Prevent a vertical lance from being driven or lifted out of its guide blocks if its normal stops are missing.

- Mounting: a flat vertical face 90 mm wide, made of two stacked aluminium plates. The upper plate is 25 mm high and the lower 55 mm. Datum: this face and the upper plate's top.
- The lance's rail starts 4.8 mm above the datum.
- The lowest guide block is 60 mm wide and stands 17 to 55 mm off the face. With the lance parked, its lower end is 27 mm above the datum. Squeezed buffers can bring it to 1 mm, and in normal use it must not be touched.
- Worst load: 5.3 kN, the drive's peak, pushing this piece against the block.
- Spray and release agent; 60 a year.

This is a safety catch, so it should meet the block squarely and never touch it in normal running. I use a plain solid block of 6061, 57 mm deep, 90 mm wide and 49 mm high. Its top is level with the datum, which keeps the last 1 mm free when a buffer is fully squeezed. The depth covers the guide block's whole 17 to 55 mm.

Two M6 screws pass through the depth, one into each plate, 25 mm apart. They sit in counterbores 7 mm deep. If the drive pushes with 5.3 kN at 36 mm from the face, the moment is 191 Nm. Tilting about the lower edge, the upper screw takes 191,000 x 37/(37² + 12²) = 4.7 kN, with half of the 5.3 kN in shear, which an M6 can hold.

The block is milled on all sides, counterbored and left bare; the oxide film of 6061 resists wet spray well. Aluminium keeps it light on a moving lance.

CAD program (OpenSCAD, mm):

```openscad
// Rail stop. Closes the rail's lower end, so that the lance can't be lifted out of its blocks.
// x = 0 on the mounting face, z up; the upper plate's top is at z = 402.

$fn = 96;

CLEAR = 6.6;       // M6
COUNTERBORE = 11;  // M6
LANCE = 90;
HALF = LANCE / 2;
RAIL_STOP_Z = [353, 402];
RAIL_STOP_LONG = 57;
RAIL_STOP_SCREWS = [[0, 365], [0, 390]];  // y, z
eps = 0.01;


// Counterbored clearance hole, from the origin along z.
module screw_hole(depth, sunk) {
    translate([0, 0, -eps]) {
        cylinder(d = COUNTERBORE, h = sunk + eps);
        cylinder(d = CLEAR, h = depth + 2 * eps);
    }
}


difference() {
    translate([0, -HALF, RAIL_STOP_Z[0]])
        cube([RAIL_STOP_LONG, LANCE, RAIL_STOP_Z[1] - RAIL_STOP_Z[0]]);
    for (p = RAIL_STOP_SCREWS)
        translate([RAIL_STOP_LONG, p[0], p[1]])
            rotate([0, -90, 0])
                screw_hole(RAIL_STOP_LONG, sunk = 7);
}
```
